In a robot's elbow, a motor turns a hypoid pinion through a pair of spur gears. This part carries motor and pinion, closes the greased gear chamber, and comes off with both.

From the elbow's machined face outward, the pinion's two bearings (32 mm outside) lie from 4 to 24 mm. A keeper plate of 34 mm clamps them with 7.5 kN through three M5 on a 42 mm circle, and must touch only the bearings. The motor axis is 50 mm away at 196°; its 60 mm square flange sits 10 mm out, with a 50 mm pilot 3 mm long and four M4 on 70 mm. Its gear is 26.25 mm across. The chamber is R40.5 round the pinion and R16 round the motor.

Pinion thrust peaks at 6.7 kN either way. The elbow wall leaves R51.7 round the pinion opposite the motor; another motor's flat stands 100.6 mm off at 225°. Make 300 a year.

Both axes must stay 50 mm apart and parallel, so one piece holds both. It is milled from 6061-T6 plate: the shape is flat with one boss, and a casting would still need nearly every face cut.

The plate is 10 mm thick, which puts the motor flange where its gear meshes. A 13 mm boss holds the bearings. It ends 23 mm out, so they stand 1 mm proud and the keeper clamps them alone. Towards the motor the boss has a radius of 19.5 mm, just 0.5 mm clear of the flange.

Behind the bearings a 4 mm lip narrows to 27 mm. Clamp and thrust together, 14.2 kN on 232 mm², press it with 61 MPa.

A 29 mm hole lets the motor leave with its gear on, and a step round the pilot takes an O-ring. Two of the motor's four M4 threads open into the greased chamber, so its screws go in with thread sealant. Eight M5 screws surround the chamber; two 5 mm dowels place the pinion in the elbow. An M8 port admits grease.

The model, in CadQuery:

```python
"""J4 drive housing. Carries the J4 motor and the hypoid pinion, and comes off with both.
The elbow's machined face is y = -86, and outward is -y; the pinion's axis is at x = 71, z = 142, and angles run from +x toward +z."""

import math
import cadquery as cq

ELBOW_OFFSET = 120
CENTRE = (0, 0)
LEAD = 0.5  # lead-in chamfer of bores and spigots
TIGHT = 0.02
GLAND_DEPTH = 1.5
GLAND_WIDTH = 2.75
PITCH = {3: 0.5, 4: 0.7, 5: 0.8, 6: 1, 8: 1.25, 10: 1.5, 12: 1.75, 16: 2, 20: 2.5}
TAP_DRILL = {3: 2.5, 4: 3.3, 5: 4.2, 6: 5, 8: 6.8, 10: 8.5, 12: 10.2, 16: 14, 20: 17.5}
CLEAR = {3: 3.4, 4: 4.5, 5: 5.5, 6: 6.6, 8: 9, 10: 11, 12: 13.5, 16: 18, 20: 22}
DRILL_POINT = 140


def polar(r, angle, centre=CENTRE):
    return (centre[0] + r * math.cos(math.radians(angle)), centre[1] + r * math.sin(math.radians(angle)))


def circle(d, angles, centre=CENTRE, first=0):
    """Places on a bolt circle: so many, evenly spaced, or at the angles listed."""
    angles = [360 * k / angles for k in range(angles)] if isinstance(angles, int) else angles
    return [polar(d / 2, first + angle, centre) for angle in angles]


def grown(discs, by):
    return [(a, b, r + by) for a, b, r in discs]


MOTOR_60_PILOT = 50
MOTOR_60_PCD = 70
MOTOR_60_SCREW = 4
J4_HYPOID_OFFSET = 22
J4_GEARS_MODULE = 1.25
J4_GEARS_PINION = 19
J4_GEARS_WHEEL = 61
J4_GEARS_CENTRES = J4_GEARS_MODULE * (J4_GEARS_PINION + J4_GEARS_WHEEL) / 2

PINION_BEARING_D = 32
PINION_BEARING_WIDTH = 10
PAIR_WIDTH = 2 * PINION_BEARING_WIDTH
KEEPER_PCD = 42
KEEPER_ANGLES = (75, 180, 285)
KEEPER_BORE = 27
KEEPER_D = 34
KEEPER_EAR = 5.5
KEEPER_GAP = 1  # a keeper bears on the outer rings and never reaches its housing; its screws, at 2.5 N m, clamp them with 7.5 kN
J4_MOTOR_ANGLE = 196
J4_PINION_AT = (71, ELBOW_OFFSET + J4_HYPOID_OFFSET)
J4_MOTOR_AT = polar(J4_GEARS_CENTRES, J4_MOTOR_ANGLE, J4_PINION_AT)
J4_CASE = [(*J4_PINION_AT, 50.5), (13, 166, 11), (-15, 150, 11), (-3, 94, 11), (89, 86, 10)]
J4_CASE_PCD = 91
J4_CASE_SCREWS = [*circle(J4_CASE_PCD, (-30, 15, 60, 105), J4_PINION_AT), (19, 169), (-15, 122), (53, 90), (89, 86)]
J4_CASE_DOWELS = [polar(J4_CASE_PCD / 2, 82, J4_PINION_AT), (71, 88)]
J4_CASE_Y = -86
J4_MOTOR_Y = -96
J4_PAIR_Y = -110
J4_BOSS_Y = J4_PAIR_Y + KEEPER_GAP
J4_INLET = circle(64, [-37], J4_PINION_AT)  # grease goes in over the spur gears


def corners(discs):
    """An outline is a band drawn anticlockwise round discs (a, b, radius). For each: centre, radius, and the angles where the band meets and leaves it."""
    pairs = zip(discs, [*discs[1:], discs[0]])
    normals = [math.atan2(q[1] - p[1], q[0] - p[0]) - math.acos((p[2] - q[2]) / math.dist(p[:2], q[:2])) for p, q in pairs]
    return [(d[:2], d[2], math.degrees(normals[k - 1]), math.degrees(normals[k - 1] + (normals[k] - normals[k - 1]) % math.tau)) for k, d in enumerate(discs)]


def plate(start, end, discs):
    """The outline round the discs, extruded outward from start to end."""
    arcs = [[polar(r, angle, centre) for angle in (a, (a + b) / 2, b)] for centre, r, a, b in corners(discs)]
    sketch = cq.Workplane("XZ", origin=(0, start, 0)).moveTo(*arcs[-1][2])
    for first, middle, last in arcs:
        sketch = sketch.lineTo(*first).threePointArc(middle, last)
    return sketch.close().extrude(start - end)


def spun(at, points):
    """A section of (radius, y) revolved about the axis along y at that place."""
    return cq.Workplane("XY", origin=(at[0], 0, at[1])).polyline(points).close().revolve(360, (0, 0), (0, 1))


def bored(top, floor, d):
    """A seat with a lead-in: H7 for the motor's pilot, N7 for the bearings."""
    return [(d / 2 + LEAD, top), (d / 2, top + LEAD), (d / 2, floor)]


def keeper_screws(at=CENTRE, turn=0):
    return circle(KEEPER_PCD, KEEPER_ANGLES, at, turn)


def keeper_outline(at=CENTRE, turn=0):
    """Three ears round a pinion's bearings; the side without one faces along the turn."""
    return [(*at, KEEPER_D / 2), *[(*ear, KEEPER_EAR) for ear in keeper_screws(at, turn)]]


J4_BOSS = grown(keeper_outline(J4_PINION_AT, J4_MOTOR_ANGLE), 2.5)

housing = plate(J4_CASE_Y, J4_MOTOR_Y, J4_CASE).union(plate(J4_MOTOR_Y, J4_BOSS_Y, J4_BOSS))

# bearing seat and shoulder
seat_floor = J4_PAIR_Y + PAIR_WIDTH
housing = housing.cut(
    spun(
        J4_PINION_AT,
        [
            (0, J4_BOSS_Y),
            *bored(J4_BOSS_Y, seat_floor, PINION_BEARING_D - TIGHT),
            (KEEPER_BORE / 2, seat_floor),
            (KEEPER_BORE / 2, J4_CASE_Y + 0.5),
            (0, J4_CASE_Y + 0.5),
        ],
    )
)

# keeper screws
thread_end = J4_BOSS_Y + 13
drill_end = thread_end + 2 * PITCH[5]
drill_r = TAP_DRILL[5] / 2
for at in keeper_screws(J4_PINION_AT, J4_MOTOR_ANGLE):
    housing = housing.cut(
        spun(
            at,
            [
                (0, J4_BOSS_Y),
                (5 / 2, J4_BOSS_Y),
                (5 / 2, thread_end),
                (drill_r, thread_end),
                (drill_r, drill_end),
                (0, drill_end + drill_r / math.tan(math.radians(DRILL_POINT / 2))),
            ],
        )
    )

# motor pilot and pinion way; the step for an O-ring is at the mouth of the pilot, and spigot and flange close it
gland_r = MOTOR_60_PILOT / 2 + GLAND_WIDTH
gland_floor = J4_MOTOR_Y + GLAND_DEPTH
pilot_floor = J4_MOTOR_Y + 4
housing = housing.cut(
    spun(
        J4_MOTOR_AT,
        [
            (0, J4_MOTOR_Y),
            (gland_r, J4_MOTOR_Y),
            (gland_r, gland_floor),
            *bored(gland_floor, pilot_floor, MOTOR_60_PILOT),
            (29 / 2, pilot_floor),
            (29 / 2, J4_CASE_Y + 0.5),
            (0, J4_CASE_Y + 0.5),
        ],
    )
)

# screw holes, dowels, motor screws and grease inlet, all through the flange
for d, spots in (
    (CLEAR[5], J4_CASE_SCREWS),
    (5 - TIGHT, J4_CASE_DOWELS),
    (MOTOR_60_SCREW, circle(MOTOR_60_PCD, 4, J4_MOTOR_AT, 45 + J4_MOTOR_ANGLE)),
    (8, J4_INLET),
):
    holes = cq.Workplane("XZ", origin=(0, J4_CASE_Y, 0)).pushPoints(spots).circle(d / 2).extrude(J4_CASE_Y - J4_MOTOR_Y + 1)
    housing = housing.cut(holes)

result = housing
```
